Spray tips on a drone must hang clear of its rotors, and this part sets how low. Its top is bonded into a socket of 28 mm depth, whose bore widens from 14.2 mm at the floor to 14.7 mm at the mouth, and whose floor is 470 mm above the ground when the drone has landed. Its lower end goes 10 mm into the 14.1 mm socket of a bought nozzle body, whose tip is 65 mm below that end. The tip has to be at least 250 mm above the ground and at least 250 mm below the blades, whose lowest edges pass at 577 mm. No liquid runs inside, a 20 N knock may hit the tip from the side, and 4,000 are used a year in a wet, corrosive place.

The two height limits allow the tip to hang between 250 and 327 mm above the ground, so the length may lie between 78 and 155 mm. I take 104 mm. The tip then hangs at 301 mm, with 51 mm in hand below, for ruts and long stubble, and 26 mm above.

Both sockets want 14 mm outside, a stock size of drawn tube. With a 1.5 mm wall the section modulus is 167 mm³. The knock acts 141 mm below the upper socket's mouth: 2.8 N m, or 17 MPa, far below the yield of 6061-T6. The piece weighs about 17 g.

It is sawn to length and tumbled, so that no burr scrapes the adhesive away, then anodised against the spray. Bonding needs no holes, and the tube has none.

CAD program (CadQuery, mm):

```python
"""Drop tube."""

import cadquery as cq

DROP_D = 14
DROP_WALL = 1.5
DROP_LENGTH = 104

d = DROP_D
wall = DROP_WALL
length = DROP_LENGTH

result = cq.Workplane("XY").circle(d / 2).circle(d / 2 - wall).extrude(length)
```
